The turret of our demolition machine turns on a ring with 114 external teeth: module 4, 20° pressure angle, induction-hardened, 32 mm wide, each tooth thinned by 0.4 mm. Please design the pinion that drives it, 200 a year.

The motor's axis is 266 mm from the ring's. Its shaft is 32 mm in diameter with a 10 mm key, and stands 44 mm above a 40 mm shoulder. The ring's teeth begin 13 mm above that shoulder. The shaft's end has an M12 thread.

The motor drives with 480 N m. When the turret is stopped hard, the pinion sees 637 N m, in both directions, many times a day. Grit can reach the mesh, and grease is renewed only at service.

The centre distance settles the teeth: 2 × 266 / 4 − 114 = 19. That is enough to avoid undercut, and it gives a ratio of 6.

At 637 N m the tooth force on the 38 mm pitch radius is 16.8 kN. Over a 32 mm face this bends the tooth root to about 420 MPa, which rules out mild steel. I take 42CrMo4, turned and hobbed, then hardened to 52 HRC so that it can run against the hardened ring. The bore is honed to 32 mm afterwards.

The teeth are thinned by 0.4 mm, which with the ring's own thinning leaves 0.8 mm of backlash. That is 0.2° at the turret, harmless here, and it tolerates grit.

A hub 13 mm long lifts the teeth from the shaft's shoulder to the ring's level. Its 60 mm diameter is below the 66 mm root circle, so the hob can run out. The keyway passes right through and leaves about 13 mm of steel under the teeth.

The model, in CadQuery:

```python
"""Slew pinion. z = 0 is the lower end of the teeth, 13 mm above the shaft's shoulder; the hub reaches down to the shoulder."""

import math
import cadquery as cq


def polar(centre, radius, angle):
    return (centre[0] + radius * math.cos(math.radians(angle)), centre[1] + radius * math.sin(math.radians(angle)))


SLEW_MODULE = 4
PINION_TEETH = 19
GEAR_W = 32
BACKLASH = 0.4
SLEW_SHAFT_D = 32
SLEW_KEY_W = 10
PINION_HUB_D, PINION_HUB_L = 60, 13


def gear(teeth):
    """Involute spur teeth of 20 degrees, the first on +x."""
    pitch = SLEW_MODULE * teeth / 2
    base, root, tip = pitch * math.cos(math.radians(20)), pitch - 1.25 * SLEW_MODULE, pitch + SLEW_MODULE
    involute = lambda r: math.sqrt((r / base) ** 2 - 1) - math.acos(base / r)
    half = lambda r: math.degrees((math.pi * SLEW_MODULE / 2 - BACKLASH) / (2 * pitch) + involute(pitch) - involute(max(r, base)))
    flare, flank = 1.4, base + 0.45 * (tip - base)
    profile = cq.Workplane("XY")
    for k in range(teeth):
        at = lambda r, side: polar((0, 0), r, 360 * k / teeth + side * half(r))
        start = at(root, -flare)
        profile = profile.lineTo(*start) if k else profile.moveTo(*start)
        profile = (
            profile
            .threePointArc(at((root + base) / 2, -1.05), at(base, -1))
            .threePointArc(at(flank, -1), at(tip, -1))
            .threePointArc(at(tip, 0), at(tip, 1))
            .threePointArc(at(flank, 1), at(base, 1))
            .threePointArc(at((root + base) / 2, 1.05), at(root, flare))
        )
    return profile.close()


hub = cq.Workplane("XY").circle(PINION_HUB_D / 2).extrude(-PINION_HUB_L)

# keyway DIN 6885
keyway = cq.Workplane("XY", origin=(0, 0, -PINION_HUB_L)).box(
    SLEW_SHAFT_D / 2 + 3.3, SLEW_KEY_W, PINION_HUB_L + GEAR_W, centered=(False, True, False)
)

result = (
    gear(PINION_TEETH)
    .extrude(GEAR_W)
    .union(hub)
    .faces(">Z")
    .workplane(origin=(0, 0, GEAR_W))
    .hole(SLEW_SHAFT_D)
    .cut(keyway)
)
```
